Two parallel beams carry the crucible drive of a crystal furnace. Each spans 900 mm between steel cross members 100 mm high, and its top must be level with theirs. Measured from the left end, the drive's base is held down by M8 screws at 390, 530 and 655 mm, on the beam's centreline, and stands on M10 jacking screws that press on the top at 415 and 678 mm. If the crucible jams, the drive can push 7 kN down on each beam. The drive must keep its alignment with the vessel above. Yearly need: 40.

Alignment calls for a stiff beam, and the hold-down screws need thread in its top. I use S235 box section, 100 high, 60 wide, with an 8 mm wall.

With 7 kN at mid-span the moment is 7 x 0.9 / 4 = 1.6 kN·m. The section modulus of 48,800 mm³ gives 32 MPa, about 35 at a screw hole, and the beam sags 0.21 mm.

The wall is set by the threads: 8 mm gives an M8 screw more than six pitches, where 5 mm would give four. That saves welded-in nuts or bosses.

The rail is sawn to 900 mm. Its three holes go through the top wall only and are tapped after the frame is welded, so they keep their places relative to each other and to the vessel.

The model, in build123d:

```python
"""Bed rail. Its length runs along z from the left end at z = 0, and its top faces -x."""

from build123d import *

FRAME_LEFT = -710
FRAME_RIGHT = 390
BOX = 100
BED_WALL = 8
BED_Y = 200
CUT = Mode.SUBTRACT
PLANES = {"X": Plane.YZ, "Y": Plane.XZ, "Z": Plane.XY}
CENTRE = ((0, 0),)


def pad(sketch, a, b, axis="Z", mode=Mode.ADD):
    """Extrudes a sketch from a to b along the axis."""
    low, high = sorted((a, b))
    plane = PLANES[axis].offset(-high if axis == "Y" else low)
    extrude(plane * sketch, high - low, dir=plane.z_dir, mode=mode)


def block(u, v, w, r=0, axis="Z", mode=Mode.ADD):
    """A rectangle over the spans u and v, with corner radius r, extruded over w; one number is a centred size."""
    u, v, w = (s if isinstance(s, tuple) else (-s / 2, s / 2) for s in (u, v, w))
    with BuildSketch(mode=Mode.PRIVATE) as s:
        with Locations((sum(u) / 2, sum(v) / 2)):
            Rectangle(abs(u[1] - u[0]), abs(v[1] - v[0]))
        if r:
            fillet(s.vertices(), r)
    pad(s.sketch, *w, axis, mode)


def rod(d, a, b, at=CENTRE, axis="Z", mode=Mode.ADD):
    with BuildSketch(mode=Mode.PRIVATE) as s:
        with Locations(*at):
            Circle(d / 2)
    pad(s.sketch, a, b, axis, mode)


def drill(d, a, b, at=CENTRE, axis="Z"):
    rod(d, a, b, at, axis, CUT)


def box_section(w, h, wall, length):
    block(w, h, (0, length), 2 * wall)
    block(w - 2 * wall, h - 2 * wall, (0, length), wall, mode=CUT)


LONG_SPAN = FRAME_RIGHT - FRAME_LEFT - 2 * BOX
DRIVE_BOLTS, DRIVE_JACKS = ([(x, y) for x in along for y in (-BED_Y, BED_Y)] for along in ((-220, -80, 45), (-195, 68)))

with BuildPart() as p:
    box_section(BOX, 60, BED_WALL, LONG_SPAN)
    drill(8, -BOX / 2, 0, [(0, x - FRAME_LEFT - BOX) for x, y in DRIVE_BOLTS if y > 0], "X")

result = p.part
```
